- Joins a chain sprocket and two belt pulleys into one turning unit at a front corner of a 22 kg tracked robot.
- Datum: its inner end, z = 0, outward positive.
- Turns on a fixed 25 mm journal through two sealed bearings, 25 x 37 x 7, at z = 0 to 7 and 74 to 81. A shoulder and a circlip on the journal hold their inner rings from outside.
- Sprocket, spacer and main pulley, all bored 48, fill z = 0 to 44.4. The flipper pulley, bored 48, starts at z = 62.
- Both pulleys have six holes on a 58 mm circle. Their M4 screws reach 10.6 mm (main) and 7.6 mm (flipper) past the pulley faces.
- Peak torque 12 N m; the robot's whole weight, 216 N, may rest on one pulley.
- Mud, grit and showers.
- 20 a year.

The two pulleys leave a gap from 44.4 to 62, and that is where the collar goes: 70 mm across, with a face for each pulley. The two sets of screws together need 18.2 mm of thread and the collar is 17.6 long, so in shared holes they would meet. I tap twelve M4 holes on the 58 mm circle and give each pulley every other one.

Spigots of 47.94 mm centre the wheels. The outer rings turn with the axle, so their seats are 0.01 under 37 mm for a press fit. Between them the bore narrows to 33, which leaves shoulders at 7 and 74 that trap the axle between its bearings and clears the journal by 4 mm. Both pulleys' mid-planes lie between the bearings' centres.

It is round throughout, so it is turned from both ends, in 7075 for the sake of the threads, and anodised.

The model, in build123d:

```python
"""Hollow axle."""

import math
from functools import cache
from build123d import *

LEAD_IN = 0.5
PILOT_PLAY = 0.06  # off the spigot
SEAT_GRIP = 0.01  # seats of the bearings' outer rings, which turn, M7
PULLEY_W = 25.4
MAIN_PULLEY_X, FLIPPER_PULLEY_X = 164, 207
HUB_D, HUB_FLANGE_D, HUB_BOLT_R, HUB_BOLTS = 48, 70, 29, 6
WHEEL_BEARING = (25, 28.8, 37, 7)
SPINDLE_END_X = 230
AXLE_X, AXLE_BORE, OUTER_BEARING_X = 145, 33, 219  # inner end of the hollow axle
BELOW = (Align.CENTER, Align.CENTER, Align.MAX)


def polar(r, angle):
    return r * math.cos(math.radians(angle)), r * math.sin(math.radians(angle))


def ring(r, count, start=0):
    return [polar(r, start + 360 * k / count) for k in range(count)]


def at_height(z, points):
    return [Pos(x, y, z) for x, y in points]


def half_section(*corners):
    """The half section of a round piece, from corners (r, z); a third number is that corner's chamfer."""
    points = []
    for k, (r, z, *cut) in enumerate(corners):
        here = Vector(r, z)
        ways = [(Vector(*corners[j % len(corners)][:2]) - here).normalized() for j in (k - 1, k + 1)]
        points += [here + way * cut[0] for way in ways] if cut else [here]
    with BuildSketch(Plane.XZ) as section:
        Polygon(*points, align=None)
    return section.sketch


def drill(places, d, depth):
    """Holes that go down their places' z."""
    with Locations(*places):
        Cylinder(d / 2, depth, align=BELOW, mode=Mode.SUBTRACT)


def hub_section(length, collar0, collar1, outer_seat):
    """A sleeve with a collar for pulleys outside, and a seat for a 6805 at each end."""
    pilot, seat, width = (HUB_D - PILOT_PLAY) / 2, (WHEEL_BEARING[2] - SEAT_GRIP) / 2, WHEEL_BEARING[3]
    inner_end = [(pilot, 0, LEAD_IN), (pilot, collar0)] if collar0 else []
    return half_section((seat, 0, LEAD_IN), *inner_end, (HUB_FLANGE_D / 2, collar0, LEAD_IN), (HUB_FLANGE_D / 2, collar1, LEAD_IN), (pilot, collar1),
                        (pilot, length, LEAD_IN),
                        (seat, length, LEAD_IN), (seat, outer_seat), (AXLE_BORE / 2, outer_seat), (AXLE_BORE / 2, width), (seat, width))


@cache
def make_hollow_axle():
    """Carries the sprocket, the main pulley and the flipper pulley of one side."""
    collar0, collar1 = MAIN_PULLEY_X + PULLEY_W - AXLE_X, FLIPPER_PULLEY_X - AXLE_X
    with BuildPart() as axle:
        revolve(hub_section(SPINDLE_END_X - AXLE_X, collar0, collar1, OUTER_BEARING_X - AXLE_X), Axis.Z)
        drill(at_height(collar1, ring(HUB_BOLT_R, 2 * HUB_BOLTS)), 4, collar1 - collar0)
    return axle.part


result = make_hollow_axle()
```
